The bath of our misting machine lifts out for washing, and this piece is its liquid connection: it fills and drains the bath, and it plugs into a fixed block when the bath is lowered. One per machine, 300 a year.

Measure from the flat lower end of the boss under the bath. The boss has a 9.1 mm hole right through, and the bath's floor at its lowest point is 7 mm above the datum. The bath must drain completely. Below, the fixed block's top face is 1 mm under the datum. It has a 12 mm socket, 11 mm deep, with a 1 mm countersunk mouth, and a 5 mm passage leads on from it. The seal is an FKM O-ring, 8.5 × 2.

Bath and block are ABS. The liquid is hypochlorous acid water at up to 0.5 bar. Cleaners pull the joint apart by hand, often, and without grease.

One end stays in the bath for good and the other slides, so the piece is a stepped tube with a shoulder between them. ABS lets the upper shank be solvent cemented into the ABS boss, and it stands the liquid.

The shank is 9 mm in diameter and 6 mm long. Its mouth ends 1 mm below the floor's lowest point, so no rim holds liquid back. The 5 mm bore matches the passage below.

The nose is 11.7 mm in diameter, 0.3 mm under the socket, and 11 mm long, which leaves 1 mm free at the socket's bottom. The nose therefore never lifts the bath. The O-ring groove is 8.8 mm in diameter and 2.7 mm wide, centred 7 mm below the shoulder. It leaves 1.6 mm for a 2 mm cord: a 20 % squeeze that still slides by hand. Behind the groove 1.9 mm of wall remains.

Turning from bar gives a groove with no parting line across the seal. A 0.5 mm chamfer leads the nose in.

The model, in FreeCAD:

```python
"""Feed spigot."""

import FreeCAD as App
import Part
from FreeCAD import Vector

LEAD_IN = 0.5
FEED_SPIGOT = (9, 6, 12, 5)
NOSE_L = 11
NOSE_PLAY = 0.3
RING_GLAND = 1.6
RING_GROOVE = 2.7
RING_AT = 7


def half_section(points):
    """Radius and height of the corners of a round piece."""
    corners = [Vector(r, 0, z) for r, z in points]
    return Part.Face(Part.makePolygon(corners + corners[:1]))


def bored(outline, bore):
    """A round piece from its outline, with a bore right through."""
    section = half_section([(bore / 2, outline[0][1]), *outline, (bore / 2, outline[-1][1])])
    return section.revolve(Vector(0, 0, 0), Vector(0, 0, 1), 360)


size = FEED_SPIGOT

shank, length, socket, bore = size
nose, root, low, high = (socket - NOSE_PLAY) / 2, socket / 2 - RING_GLAND, -RING_AT - RING_GROOVE / 2, -RING_AT + RING_GROOVE / 2

result = bored([(nose - LEAD_IN, -NOSE_L), (nose, LEAD_IN - NOSE_L), (nose, low), (root, low), (root, high), (nose, high), (nose, 0),
              (shank / 2, 0), (shank / 2, length - LEAD_IN), (shank / 2 - LEAD_IN, length)], bore)
Part.show(result)
```
